A camera mast telescopes in an aluminium column by hand. This piece guides the mast's lower end. Heights are from the mast's foot.
- Mast: 60 x 50 mm tube, 3 mm wall, painted outside, with an M3 thread in each narrow side at 60 mm.
- Column: inside it is a cross, 86 x 44 mm plus 64 x 66 mm, powder-coated outside only.
- Travel is 200 mm. In the top position the column ends at 188 mm, under a handle that serves as the stop.
- A gas spring pushes up with 120 N at (0, -10), on an M8 thread.
- Two felt pads, 30 x 70 x 8 mm, press on the column's 86 mm sides and are to be squeezed to 7 mm.
- Two 3.6 mm data cables pass downward.
- A push at the camera can bring 95 N m to the mast at the column's top.
- It runs without grease. 50 a year.

The mast must not rock, so the slider is long: 200 mm, with a guide about 32 mm high at each end. Their middles are some 168 mm apart, so 95 N m gives about 570 N on each. The push itself, some 73 N at 1.3 m above the column, brings the upper one to about 650 N. Over a face 63 mm wide that is 0.3 N/mm², which PA12 and the slide tape on it bear easily.

The guides follow the column's cross with 0.3 mm clearance. Between them the body is cut back to 72 x 56 mm. This leaves 7 mm to the column's sides, exactly what the felt needs, and keeps the screw heads off the wall.

Bare guides would let the mast rock: 0.6 mm in 200 mm is some 4 mm each way at the camera. Both therefore get self-adhesive polyethylene slide tape on their outer faces, nominally 0.25 mm thick and chosen by trial in the column. The 0.05 mm then left a side is 0.7 mm at the camera. The tape is stuck on after printing; the program draws the guides without it.

The mast stands in a socket on a 12 mm floor, which takes the spring's push through a pressed-in nut. An opening beside it passes the cables. The top edge meets the handle and ends the travel.

The socket leaves 0.5 mm a side. Print and tube may each be 0.3 mm off and the paint adds up to 0.1 mm a side, so in a close socket, with 0.1 mm a side, the mast could be 0.6 mm too wide to go in. With 0.5 mm, at least 0.2 mm is left across it. The mast is set in the socket with thickened epoxy, which takes up the play. Strips of tape on its sides centre it, and its screws are drawn up only lightly until the epoxy has set.

Socket, waist and openings in one piece would need a mould with slides. Printed in nylon powder they cost no tool.

The part in CadQuery (millimetres):

```python
"""Mast slider. It carries the mast's foot in the column, on the gas spring, and stops under the handle"""

import cadquery as cq

COLUMN_W = 92
COLUMN_D = 72
MAST_W = 60
MAST_D = 50
NAV_COLUMN_TOP = 893
MAST_FOOT = 705
SPRING_AT = (0, -10)

SLIDER_FLOOR = 12
SOCKET_GAP = 0.5  # a side, round the mast; thickened epoxy fills it
SLIDER_TOP = NAV_COLUMN_TOP - MAST_FOOT
SLIDE_GAP = 0.3  # slide tape on both guides takes up the 0.3


def rounded(width, depth, r, start, end):
    """An upright block with rounded corners, centred on the z axis."""
    return (
        cq.Workplane("XY", origin=(0, 0, start))
        .rect(width, depth)
        .extrude(end - start)
        .edges("|Z")
        .fillet(r)
    )


# cross-shaped body that fills the room in the column
slider = (
    cq.Workplane("XY", origin=(0, 0, -SLIDER_FLOOR))
    .rect(64 - 2 * SLIDE_GAP, 66 - 2 * SLIDE_GAP)
    .extrude(SLIDER_TOP + SLIDER_FLOOR)
    .union(
        cq.Workplane("XY", origin=(0, 0, -SLIDER_FLOOR))
        .rect(86 - 2 * SLIDE_GAP, 44 - 2 * SLIDE_GAP)
        .extrude(SLIDER_TOP + SLIDER_FLOOR)
    )
)
slider = (
    slider.edges("|Z")
    .filter(lambda e: abs(e.Center().x) > 42 or abs(e.Center().y) > 32)
    .fillet(1)
)
slider = (
    slider.edges("|Z")
    .edges(cq.selectors.BoxSelector((-32, -22, -SLIDER_FLOOR), (32, 22, SLIDER_TOP)))
    .fillet(5 + SLIDE_GAP)
)

# waist between the two guides
waist = (
    cq.Workplane("XY", origin=(0, 0, 20))
    .rect(COLUMN_W, COLUMN_D)
    .extrude(155 - 20)
    .cut(rounded(MAST_W + 12, MAST_D + 6, 10, 20, 155))
)
slider = slider.cut(waist)

# mast socket, and the opening in its floor
slider = slider.cut(
    rounded(MAST_W + 2 * SOCKET_GAP, MAST_D + 2 * SOCKET_GAP, 10 + SOCKET_GAP, 0, 200)
).cut(rounded(44, 17, 6, -SLIDER_FLOOR, 0).translate((0, 12, 0)))

# side screws: spot faces and M3 clearance holes
spot_face = cq.Workplane("YZ", origin=(MAST_W / 2 + 5, 0, 60)).circle(6.5 / 2).extrude(1.5)
screw_holes = cq.Workplane("YZ", origin=(0, 0, 60)).circle(3.4 / 2).extrude(MAST_W / 2 + 6, both=True)
slider = slider.cut(spot_face).cut(spot_face.mirror("YZ")).cut(screw_holes)

# gas spring hole
slider = slider.cut(
    cq.Workplane("XY", origin=(*SPRING_AT, -SLIDER_FLOOR - 0.5))
    .circle(11 / 2)
    .extrude(SLIDER_FLOOR + 1.5)
)

result = slider
```
